- The ball of the thumb on a cable-closed prosthetic hand; objects press on it.
- Base hinge: slants 27.5°, nearer the palm on the wrist side, along a palm edge nearly 60 mm long. Palm's peg: 3.2 mm across, 12 long, 1.3 mm coned ends, 1.5 mm off centre toward the wrist. Palm flank 48°; travel 90°.
- Outer hinge: square, 31 mm from the base along the centreline. The next link has a 3.5 mm socket, 7 long, and a 56° flank; travel 53°.
- Elastic strips beside the pegs, 1 mm behind the axes: base 16 × 2 mm, outer 7 × 2.6. Heads: 5 to 7.5 mm from the axis, projecting 1.2 mm forward, 1.6 back; barbs behind their inner ends, 0.6 × 1.5 mm.
- Cord: 1 mm, up to 250 N, bend radius at least 3 mm; straight base lever at least 3 mm.
- Hand's back: 8 mm behind the axes.
- Sweat, rinsing, knocks.
- Yearly need: 100.

This link carries the full 250 N, so leverage and bearing area come first. The cord's base mouth stands 5.7 mm from the axis. Its lever is (5.7 + 4.25) cos 45° − 3.5 = 3.5 mm when straight, and 6.5 mm when shut.

Of the two noses, the outer bears the higher pressure. Its cylindrical part is 4.4 mm long: 250 / (4.4 × 3.2) = 18 MPa, which PA12 can bear.

The cord presses harder on the 3 mm rounds inside its mouths: 250 / (3 × 1) = 83 MPa when a hinge is bent. PA12 yields at about 45 MPa, so a full pull will groove the rounds. They won't give way, because solid plastic under so narrow a strip carries about 2.5 times its yield stress, or 110 MPa. But grooves fray a cord: look into the mouths at each service, and renew the link when they are rough.

The link spreads to nearly 60 mm along the base hinge. That makes room for two 16 mm strips beside the 12 mm peg, and gives the hinge a wide stance against twisting. It narrows to about 23 mm at the outer hinge.

Objects lie against a flat top, 9 mm in front of the axes, with 2 mm rounds at its crests. The flanks rise at 42° and 62°, so the notches open 90° and 62°, enough for both travels.

Powder printing makes the broad body, the curved 2.5 mm channel and the side-entry slots in one piece.

The part in CadQuery (millimetres):

```python
"""Thumb proximal."""

import math
import cadquery as cq

BACK_R = 2
PALM_T = 19.5
AXIS_DEPTH = 8  # from the back to the plane of the hinges
RIDGE_R = 1
FLAT_CREST_R = 2
FLANK_ROOT = (1.5, 1.45)  # (along, height) of the point from which each flank of a notch rises
LAND = 1  # width of a back groove's bottom
GROOVE_DEPTH, GROOVE_BULGE, GROOVE_LIP = 2, 0.2, 0.4
LIP_H, LIP_GAP = AXIS_DEPTH - GROOVE_DEPTH, 0.04  # two lips form that bottom, so far behind the axis, and meet when the hinge is straight
NOSE_R = 1.6
NOSE_BEVEL = 1.3
NOSE_PLAY = 0.15
BLADE_L = 10
BLADE_ROOT_R = 0.5
BLADE_H = -BLADE_L / 10  # here a blade keeps its length while its hinge turns
KEY_L, KEY_FRONT, KEY_BACK, KEY_R = 2.5, 1.2, 1.6, 0.3  # a head's unequal shoulders let it in only the right way round
SADDLE_R = 4  # the round over which a blade bends
BARB = 0.6
BARB_L = 1.5
CHANNEL_D, MOUTH_BEVEL, MOUTH_RUN_OUT = 2.5, 0.4, 1.5
ROOF_R = 3
BEND_R = ROOF_R + CHANNEL_D / 2
MOUTH = 3.7  # from a hinge up the flank to its mouths
THUMB_MOUTH = 5.7  # at the base of the thumb they stand higher, for leverage
PRINT_PLAY = 0.3
FAR, OVERRUN = 80, 6  # how far a cut runs past the work

HEIGHT = 9  # of the ridge
LENGTH = 31  # from hinge to hinge
DIGIT_LENGTH = 89
OUTLINE = ((40, -10.7, 10.3), (50, -10.2, 9.9), (60, -9.9, 9.5), (70, -9.8, 8.6), (78, -9.1, 7.3), (84, -7.2, 5.8), (87.5, -4.2, 3.4))  # rows of (along, left, right)
THUMB_UPPER = ((-28, 9.5), (-23.8, 12.6), (-19.3, 16.2), (-16.2, 20), (-13.7, 25.5), (-11.4, 31.5))
THUMB_LOWER = ((11.3, 31), (14.3, 20), (17.4, 14), (21, 8), (23.8, 0), (25.8, -8), (28.5, -17))
THUMB_BEVEL_AT, THUMB_BEVEL_TURN = -8, 23  # the middle groove's upper edge is bevelled from here
THUMB_BEVEL_SLOPE = 25


class Hinge:
    def __init__(self, place, way, groove, notch, slope, web_t, nose, mouth=MOUTH, offset=0):
        self.place = place
        self.way = way  # 1 if the link lies toward the tip, -1 if toward the wrist
        self.groove = groove  # width on the back
        self.notch = notch  # width on the palm side
        self.slope = slope  # of the notch's flank, at its root
        self.web_t = web_t
        self.nose = nose  # its width, between the two webs
        self.mouth = mouth
        self.offset = offset  # of the nose, along the hinge


BASE = Hinge(cq.Location((0, 0, 0), (0, 1, 0), 27.5), 1, 4.5, 11.3, 42, 2, 12, THUMB_MOUTH, offset=1.5)
MIDDLE = Hinge(cq.Location((0, 0, LENGTH)), -1, 8.5, 7, 62, 2.6, 7)


def side(hinge, x):
    """Workplane for (along, height) at x along the hinge; an extrusion from it runs toward -x."""
    plane = cq.Plane((x, 0, 0), (0, 0, 1), (-1, 0, 0))
    return cq.Workplane(cq.Plane(hinge.place * plane.location))


def flank_circle(hinge):
    """(centre, radius) of a bulging flank: it leaves its root at the hinge's slope and reaches the height at the notch's width."""
    root = cq.Vector(*FLANK_ROOT)
    chord = cq.Vector(hinge.notch, HEIGHT) - root
    turn = math.radians(hinge.slope)
    radius = chord.Length / (2 * math.sin(turn - math.atan2(chord.y, chord.x)))
    return root + cq.Vector(math.sin(turn), -math.cos(turn)) * radius, radius


def notch(hinge):
    """All that a flank takes from a link."""
    way = hinge.way
    centre, radius = flank_circle(hinge)
    start, end = LIP_GAP / 2, min(hinge.notch + OVERRUN, centre.x)
    arc = [(way * u, centre.y + math.sqrt(radius**2 - (u - centre.x) ** 2)) for u in (start, (start + end) / 2, end)]
    return (
        side(hinge, FAR)
        .moveTo(*arc[0])
        .threePointArc(arc[1], arc[2])
        .lineTo(arc[2][0], FAR)
        .lineTo(-way * FAR / 2, FAR)
        .lineTo(-way * FAR / 2, -PALM_T)
        .lineTo(arc[0][0], -PALM_T)
        .close()
        .extrude(2 * FAR)
    )


def groove(hinge):
    """One half of the groove on the back."""
    way, width = hinge.way, hinge.groove
    edge = way * (width + GROOVE_LIP / 2)
    return (
        side(hinge, FAR)
        .moveTo(way * LAND / 2, -LIP_H)
        .sagittaArc((way * (width - GROOVE_LIP / 2), GROOVE_LIP - AXIS_DEPTH), -way * GROOVE_BULGE)
        .lineTo(edge, -AXIS_DEPTH - GROOVE_LIP)
        .lineTo(edge, -PALM_T)
        .lineTo(-way * NOSE_R, -PALM_T)
        .lineTo(-way * NOSE_R, -LIP_H)
        .close()
        .extrude(2 * FAR)
    )


def thumb_bevel(hinge):
    """The groove's flank, tilted about a line that runs beside the thumb's upper edge."""
    start = cq.Vector(THUMB_BEVEL_AT, -LIP_H, LENGTH)
    line = cq.Vector(hinge.groove * math.tan(math.radians(THUMB_BEVEL_TURN)), AXIS_DEPTH - LIP_H, hinge.groove)
    return groove(hinge).rotate(start, start + line, -THUMB_BEVEL_SLOPE)


def web_seat(hinge, key_back):
    """Section of a web's slot: a lip behind the blade, the keyway for its head, and a saddle in front."""
    front, back, root = BLADE_H + hinge.web_t / 2, BLADE_H - hinge.web_t / 2, BLADE_L / 2
    points = [(-NOSE_R, back), (root, back), (root, back - key_back), (root + KEY_L, back - key_back), (root + KEY_L, front + KEY_FRONT),
              (root, front + KEY_FRONT), (root, front), (-LIP_GAP, front), (-LIP_GAP, front + root), (-NOSE_R, front + root)]
    points = [(hinge.way * u, h) for u, h in points]
    section = cq.Sketch().polygon([*points, points[0]][::hinge.way])
    for radius, numbers in ((BLADE_ROOT_R, (1, 6)), (KEY_R, (2, 3, 4, 5)), (SADDLE_R, (7,))):
        for i in numbers:
            corner = cq.selectors.NearestToPointSelector((*points[i], 0))
            section = section.vertices(corner).fillet(radius).reset()
    return section


def web_seats(hinge):
    """The slots of a hinge's two webs, each with the recess for its barb. In a link they run right out to its sides, where the webs are pushed in."""
    seats = []
    for out in (-1, 1):
        x = hinge.offset + out * hinge.nose / 2
        seats.append(side(hinge, x).placeSketch(web_seat(hinge, KEY_BACK)).extrude(-out * FAR / 2))
        seats.append(side(hinge, x).placeSketch(web_seat(hinge, KEY_BACK + BARB)).extrude(-out * (BARB_L + PRINT_PLAY)))
    return seats


def nose(hinge, play=0):
    """A roller on the hinge's axis; its cones locate the next link sideways. With play, it is that link's socket."""
    return (
        side(hinge, hinge.offset + hinge.nose / 2)
        .circle(NOSE_R + play)
        .extrude(hinge.nose)
        .edges("%CIRCLE")
        .chamfer(NOSE_BEVEL)
    )


def mouth(hinge):
    """Where a channel opens in a flank: a plane on the flank, looking into the notch."""
    centre, radius = flank_circle(hinge)
    turn = math.acos((hinge.mouth**2 + centre.Length**2 - radius**2) / (2 * hinge.mouth * centre.Length))
    turn += math.atan2(centre.y, centre.x)
    u, h = hinge.mouth * math.cos(turn), hinge.mouth * math.sin(turn)
    plane = cq.Plane((hinge.offset, h, hinge.way * u), (1, 0, 0), (0, h - centre.y, hinge.way * (u - centre.x)))
    return cq.Plane(hinge.place * plane.location)


def run_end(m):
    """End of the straight run of a link's channel. From there it turns up into the mouth, and a bent tendon lies on the round of its roof."""
    return m.toWorldCoords((0, 0, -BEND_R * math.tan(math.asin(m.zDir.y) / 2) - MOUTH_BEVEL / 2))


def channel(*points):
    path = cq.Wire.makePolygon(points).fillet(BEND_R)
    start = cq.Plane(points[0], normal=points[1] - points[0])
    return cq.Workplane(start).circle(CHANNEL_D / 2).sweep(path)


# the digit's outline, cut off just past the second hinge
left = [(x, s) for s, x, _ in OUTLINE]
right = [(x, s) for s, _, x in OUTLINE[::-1]]
points = [*THUMB_UPPER, *left, (0, DIGIT_LENGTH), *right, *THUMB_LOWER]
link = (
    cq.Workplane("XZ", origin=(0, HEIGHT, 0))
    .moveTo(*points[0])
    .spline(points[1:], includeCurrent=True)
    .close()
    .extrude(HEIGHT + AXIS_DEPTH)
    .intersect(cq.Workplane().box(FAR, FAR, FAR).translate((0, 0, LENGTH + 1 - FAR / 2)))
)
link = link.faces("<Y").edges("not %LINE").fillet(BACK_R)

# notches, their crests and the rim on the palm side
link = link.cut(notch(BASE)).cut(notch(MIDDLE))
link = link.faces(">Y").edges("%LINE").fillet(FLAT_CREST_R)
link = link.faces("%EXTRUSION").edges().filter(lambda e: e.Center().y > 0).fillet(RIDGE_R)

# tendon channel
mouths = [mouth(BASE), mouth(MIDDLE)]
first, last = (m.toWorldCoords((0, 0, MOUTH_RUN_OUT)) for m in mouths)
link = link.cut(channel(first, run_end(mouths[0]), run_end(mouths[1]), last))
for m in mouths:
    bevel = cq.Solid.makeCone(
        CHANNEL_D / 2 - MOUTH_BEVEL, CHANNEL_D / 2 + 2 * MOUTH_BEVEL, 3 * MOUTH_BEVEL,
        m.toWorldCoords((0, 0, -2 * MOUTH_BEVEL)), m.zDir,
    )
    link = link.cut(cq.Workplane(obj=bevel))

# back grooves and web slots
for hinge in (BASE, MIDDLE):
    link = link.cut(groove(hinge))
    for seat in web_seats(hinge):
        link = link.cut(seat)
link = link.cut(thumb_bevel(MIDDLE))

link = link.cut(nose(BASE, NOSE_PLAY)).union(nose(MIDDLE))

result = link
```
